Two ball bearings in a hollow motor must be closed against each other with about 50 N and then stay so, while a strut pushes on the rear one with up to 250 N. The rear bearing's outer ring has a flat face from 16.1 to 19 mm diameter; behind it the end shield is relieved to 20.4 mm for 1 mm and then threaded M20x0.5 up to 3.4 mm from the bearing, where the room for a sensor's parts begins. A ring magnet of 14 mm turns on the shaft inside this space and its field is measured, so nothing may disturb it; 240 a year.

Fine adjustment in 3.4 mm of length suggests a threaded ring, and the magnet beside it rules out steel. I turn it from C360 brass, which is non-magnetic and runs well in an aluminium thread.

A plain nose of 18.8 mm reaches through the relief to the bearing. Its face is recessed to 16.2 mm, so it presses on the outer ring only and clears the shield: 250 N on that annulus is 250/71 = 3.5 MPa. The thread is 2.4 mm long, nearly five turns. Thread and pressing face are turned in one chucking, or the ring would tilt the bearing.

The bore of 15.2 mm leaves 0.6 mm around the magnet. A slot across the back, 2 mm wide and 0.7 mm deep, takes a key without adding length. Once set, the thread is locked with adhesive.

The model, in build123d:

```python
"""Preload ring, thread lock. Bears on the rear bearing's outer ring and takes the strut's push. Tightened to 0.15 N m, it closes both bearings against each other
with 50 N, so that the rotor stands solid both ways; 20 K change that by 7 N"""

from build123d import *

LEAD_IN = 0.3
MOTOR_L = 45
BEARING_W = 5
BEARING_LAND = 16.1
REAR_BEARING_AT = 26.5
BEARING_RELIEF_D = BEARING_LAND + 0.1  # what bears on an outer ring clears its shield
LID_T = 2
BOARD_T = 1.6
STANDOFF_L = 5
SENSOR_AT = MOTOR_L - LID_T - STANDOFF_L - BOARD_T
CHIP_ROOM = 1.5
RING_AT = REAR_BEARING_AT + BEARING_W
RING_L = SENSOR_AT - CHIP_ROOM - RING_AT
RING_D = 20
RING_NOSE_D = 18.8
RING_NOSE = 1
RING_BORE, RING_RECESS, RING_SLOT_W, RING_SLOT = 15.2, 0.4, 2, 0.7


def section(*points):
    """Half section of a turned piece from (radius, height) corners; a third figure chamfers that corner."""
    with BuildSketch(Plane.XZ, mode=Mode.PRIVATE) as half:
        with BuildLine():
            Polyline(*[p[:2] for p in points], close=True)
        make_face()
        for r, z, size in (p for p in points if len(p) == 3):
            chamfer(half.vertices().sort_by_distance((r, z, 0))[0], size)
    return half.sketch


RING_OUTSIDE = [(RING_NOSE_D / 2, 0), (RING_NOSE_D / 2, RING_NOSE), (RING_D / 2, RING_NOSE, LEAD_IN), (RING_D / 2, RING_L)]
RING_INSIDE = [(RING_BORE / 2, RING_L), (RING_BORE / 2, RING_RECESS), (BEARING_RELIEF_D / 2, RING_RECESS), (BEARING_RELIEF_D / 2, 0)]

with BuildPart() as preload:
    revolve(section(*RING_OUTSIDE, *RING_INSIDE), Axis.Z)
    with Locations((0, 0, RING_L)):
        Box(2 * RING_D, RING_SLOT_W, 2 * RING_SLOT, mode=Mode.SUBTRACT)

result = preload.part
```
